We need the outer skin that wraps the back, top and front of a test machine's left side housing. It also carries the operator's controls.

Origin: deck top, in the plane of the front panel; y runs back, z up. The deck is 857 above the floor. The hood closes beside this skin and shares its outline: up from y = 645 to z = 663, forward to y = 0, down to y = -35 at z = 118, then back to y = 0 at the deck. The upper front corner is rounded to 60 outside. A side wall and an inner rim, 105 apart over their outer faces, are welded inside it.

Controls for a standing operator: an emergency stop (22 mm thread, 46 mm ring), two push buttons (19 mm thread, 22 mm heads) and, on top, a signal lamp with a 20 mm thread.

The load is a hand striking the stop. 60 a year, indoors.

Outline and width are set by hood, wall and rim, so the work lies in how to form the strip and where to put the controls.

A single strip of 1.2 mm DC01, 105 wide, follows the whole outline. It is folded sharply at the rear top edge and at the bulge, and rolled round the 60 mm brow. Pressing that curve would need a tool. One strip also avoids a visible weld across the front.

All holes are cut in the flat. The stop comes highest, 475 above the deck or 1.33 m above the floor, where a standing person can strike it. The buttons follow at 413 and 349. Between the stop's ring and the first button 28 mm stay free, so a blow on one does not press the other. The lamp stands on top, 85 behind the front.

Holes are 0.3 larger than their threads. Brushing the blank breaks the edges by 0.3.

CAD program (build123d, mm):

```python
"""Left band."""

from build123d import *

WIDTH, DEPTH, HEIGHT = 980, 645, 1520
DECK_TOP = 857
SKIN = 1.2
EDGE_BREAK = 0.3  # on the cut edges that a hand meets; the flat blank is brushed to it on both sides
HALF = WIDTH / 2
MOUNT_D = 22  # the standard panel hole of controls
HOUSING_H, BULGE, BULGE_Z, BROW_R = HEIGHT - DECK_TOP, 35, 118, 60
OUTLINE = [(DEPTH, 0), (DEPTH, HOUSING_H), (0, HOUSING_H), (-BULGE, BULGE_Z), (0, 0)]
BAND_W = 105
BUTTON_X, STOP_Z, BUTTON_Z, BUTTON_D = -436, 1332, (1270, 1206), 19
LAMP_AT, LAMP_THREAD = (-433, 85), 20
UP = (0, 0, 1)
RIGHT = (1, 0, 0)
HANGING = (Align.CENTER, Align.CENTER, Align.MAX)


def seats(points, way, within=Location()):
    """Places whose z axis points out of a face, as a screw's head does."""
    return [within * Plane(point, z_dir=way).location for point in points]


def level(a, b, z):
    """The point of the line a-b at height z."""
    return (a[0] + (b[0] - a[0]) * (z - a[1]) / (b[1] - a[1]), z)


def inset(corners, by):
    """The line that runs to the left of the corners at that distance."""
    points = [Vector(c) for c in corners]
    normals = [Vector(UP).cross(b - a).normalized() for a, b in zip(points, points[1:])]
    pairs = zip([normals[0], *normals], [*normals, normals[-1]])
    moved = [p + (m + n) * (by / (1 + m.dot(n))) for p, (m, n) in zip(points, pairs)]
    return [(p.X, p.Y) for p in moved]


def outline(corners, radii=0):
    """A closed sketch through the corners, each rounded by its radius."""
    with BuildSketch() as sketch:
        with BuildLine():
            FilletPolyline(*corners, radius=radii, close=True)
        make_face()
    return sketch.sketch


def folded(corners, t, radii=None):
    """The section of a sheet that lies to the left of the corners; radii are inside, one thickness if left out."""
    radii = radii or [t] * (len(corners) - 2)
    turns = [(Vector(b) - Vector(a)).cross(Vector(c) - Vector(b)).Z > 0 for a, b, c in zip(corners, corners[1:], corners[2:])]
    near = [r + t * left for r, left in zip(radii, turns)]
    far = [r + t * (not left) for r, left in zip(radii, turns)]
    return outline([*corners, *inset(corners, t)[::-1]], [0, *near, 0, 0, *far[::-1], 0])


def sweep_x(sketch, x0, x1, mode=Mode.ADD):
    """Extrudes a (y, z) sketch along x."""
    extrude(Plane.YZ.offset(x0) * sketch, amount=x1 - x0, dir=RIGHT, mode=mode)


def both(size):
    return (-size / 2, size / 2)


def holes(points, way, d, depth):
    """Holes into the face that looks that way."""
    with Locations(*seats(points, way)):
        Cylinder(d / 2, depth, align=HANGING, mode=Mode.SUBTRACT)


def break_edges(faces, t, size):
    """Chamfers both edges of those faces that are cut through a sheet; size 0 leaves them as the laser does."""
    def across(edge):
        return abs(edge.length - t) < 0.001

    if size:
        chamfer([edge for face in faces if any(map(across, face.edges())) for edge in face.edges() if not across(edge)], size)


def sheet_metal(sweep, section, span, t, edge):
    """A sheet of that section, swept over the span, with its edges broken."""
    with BuildPart(mode=Mode.PRIVATE) as part:
        sweep(section, *span)
        break_edges(part.faces(), t, edge)
    add(part.part)


BAND_RADII = [SKIN, BROW_R - SKIN, SKIN]
FACE_WAY = Vector(0, -(HOUSING_H - BULGE_Z), BULGE).normalized()


def on_face(x, z):
    """The point of the left band's upper front face at that height above the floor."""
    return (x, level(OUTLINE[2], OUTLINE[3], z - DECK_TOP)[0], z)


def band(edge):
    sheet_metal(sweep_x, folded(OUTLINE, SKIN, BAND_RADII), both(BAND_W), SKIN, edge)


edge = EDGE_BREAK

home = Vector(BAND_W / 2 - HALF, 0, DECK_TOP)
with BuildPart() as part:
    band(edge)
    holes([Vector(on_face(BUTTON_X, STOP_Z)) - home], FACE_WAY, MOUNT_D + 0.3, SKIN)
    holes([Vector(on_face(BUTTON_X, z)) - home for z in BUTTON_Z], FACE_WAY, BUTTON_D + 0.3, SKIN)
    holes([Vector(*LAMP_AT, HEIGHT) - home], UP, LAMP_THREAD + 0.3, SKIN)

result = part.part
```
